A urethane rod, 12 mm in diameter and 50 mm long, catches the carriage of a belt axis if control is lost. Design what holds that rod at the idler end. A runaway brings 5.4 J, which crushes the rod by about 12 mm; as a spring that is 2 × 5.4/0.012 = 900 N, so allow 1 kN.

Distances run from the end block's inner face. The block offers a reamed 8 mm hole, 7.5 mm deep, on the rod's axis. The carriage's end face should first touch the rod at 110 mm. A belt anchor leads that face by 30 mm, and the belt's tensioner reaches out to 65 mm. The anchor must never hit it, even with the rod fully crushed.

Sideways, the tensioner ends 9 mm from the rod's axis and the body's wall begins 8.5 mm from it on the other side. The rod must be replaceable and must not buckle. We need 600 a year.

The holder must carry the blow past the tensioner and into the end block. Everything on it is round, so it is turned from 6061-T6.

It is 96 mm long from its shoulder. If the rod is crushed flush, the carriage meets the rim at 96 mm and the anchor stops at 66 mm, 1 mm short of the tensioner. The rod then stands 14 mm proud at rest.

The outside is 16 mm, which leaves 1 mm to the tensioner and 0.5 mm to the wall. The bore is 36 mm deep and keeps the slender rod from buckling. Its last 4 mm are 11.5 mm wide and grip the rod's foot. The rest is 14 mm wide. A rod crushed by 12 mm would swell to 12 × √(50/38) = 13.8 mm if all of it were free; as its foot is held to 11.5 mm, the other 34 mm swell to 14.0 mm and just fill the bore. Past that the rod turns hard, with 2 mm still proud, so the anchor keeps at least its 1 mm.

A 7 mm stud, 8.04 mm across, is pressed into the block. The shoulder around it takes the blow: 1,000 N on 150 mm² is about 7 MPa.

The model, in OpenSCAD:

```openscad
// Near bumper holder. It reaches past the idler, so that no blow goes into the belt's tensioner.

$fn = 96;
eps = 0.01;

PRESS = 0.02;
LEAD_IN = 0.5;  // chamfer of spigots and shaft ends
CAP_T = 11;
PLUG_L = 17;
PLUG_X = CAP_T + PLUG_L;  // the inner face of the idler block
CARRIAGE_L = 100;
END_X = CARRIAGE_L / 2;
IDLER_X = 74;
ANCHOR_X = 80;
BUMPER_L = 50;
BUMPER_STROKE = 14;
// gripped at its foot, with room to swell
BUMPER_SEAT_D = 11.5;
BUMPER_SINK = 4;
HOLDER_BORE = 14;
HOLDER_DEPTH = BUMPER_L - BUMPER_STROKE;
HOLDER_D = 16;
HOLDER_STUD_D = 8;
HOLDER_STUD_L = 7;
YOKE_X = [-40, 16];
YOKE_TRAVEL = 6;
YOKE_GAP = 1;
TRAVEL_MIN = IDLER_X + YOKE_X[1] + YOKE_TRAVEL / 2 + YOKE_GAP + ANCHOR_X + BUMPER_STROKE;

length = abs(TRAVEL_MIN - PLUG_X) - END_X - BUMPER_STROKE;

stud = HOLDER_STUD_D / 2 + PRESS;

module holder() {
    difference() {
        rotate_extrude()
            polygon([
                [0, -HOLDER_STUD_L],
                [stud - LEAD_IN, -HOLDER_STUD_L],
                [stud, LEAD_IN - HOLDER_STUD_L],
                [stud, 0],
                [HOLDER_D / 2, 0],
                [HOLDER_D / 2, length],
                [0, length]
            ]);
        translate([0, 0, length - HOLDER_DEPTH])
            cylinder(d = BUMPER_SEAT_D, h = HOLDER_DEPTH + eps);
        translate([0, 0, length - HOLDER_DEPTH + BUMPER_SINK])
            cylinder(d = HOLDER_BORE, h = HOLDER_DEPTH - BUMPER_SINK + eps);
    }
}

holder();
```
